A flat cover closes the back of a motor housing, and the joint has to keep out coolant mist and water jets (IP65). Design what seals it.

Take the shaft axis as datum, in the plane of the rim. The rim's outside is an octagon 108 mm across its flats; the four flats on the axes run to ±35.3 mm. On the +x side it has two extra corners at (54, ±40), which meet the slanting sides at (49.3, ±40). Inside, the rim begins 50.7 mm from the axis or nearer on the four flats, and 59.9 mm from it on the slanting sides. Four screw posts on the axes reach out to radius 50.5 mm and stop the cover 1 mm above the rim. A bonded washer under each screw's head seals its hole in the cover. The cover comes off for service and goes back on with the same seal. 3,000 a year.

The gap is fixed at 1 mm by hard stops, and the cover is a thin plate, so the seal must close under little force. Closed-cell neoprene sponge does that. At 1.5 mm thick it is pressed by a third, while solid rubber squeezed as far would bow the cover between its four screws.

The outside follows the rim, with the two extra corners, so no ledge is left to hold coolant. The band is 2.5 mm wide along the flats. Its inner edge lies 51.5 mm from the axis there, 1 mm clear of the posts. A 3.3 mm band would clear them by only 0.2 mm. That is less than a steel-rule die and placing by hand can hold in sponge, so some could get under the stops and keep the cover from seating. The inner corners have a 2 mm radius.

No screw passes through the band, so it needs no holes. It is cut in one piece from self-adhesive sheet with a steel-rule die, which leaves no joint to leak. The adhesive side goes on the cover, so the seal lifts off with it at service.

CAD program (CadQuery, mm):

```python
"""Cover gasket."""

from math import radians, tan
import cadquery as cq

CAST_R = 1
BODY = 106.4
FLAT = 70
REAR_L = 91.5
REAR_DRAFT = 0.5
PAD_X = 54
PAD_W = 80
FOAM_T = 1.5
FOAM_BAND = 2.5  # stays 1 mm clear of the screw posts
REAR_GROWTH = REAR_L * tan(radians(REAR_DRAFT))


def slope(length, angle):
    return length * tan(radians(angle))


def octagon(half, flat):
    return [(half, -flat), (half, flat), (flat, half), (-flat, half), (-half, flat), (-half, -flat), (-flat, -half), (flat, -half)]


def body_points(grow):
    """The rear housing's octagon, grown by so much on every face."""
    return octagon(BODY / 2 + grow, FLAT / 2 + slope(grow, 22.5))


def cover_points():
    """The rear face: the octagon with the corners of the receptacle pad."""
    points, y = body_points(REAR_GROWTH), PAD_W / 2
    foot = sum(points[1]) - y
    return [(foot, -y), (PAD_X, -y), (PAD_X, y), (foot, y), *points[2:]]


opening = (
    cq.Workplane("XY")
    .polyline(body_points(REAR_GROWTH - FOAM_BAND))
    .close()
    .extrude(FOAM_T)
    .edges("|Z")
    .fillet(2 * CAST_R)
)

gasket = cq.Workplane("XY").polyline(cover_points()).close().extrude(FOAM_T).cut(opening)

result = gasket
```
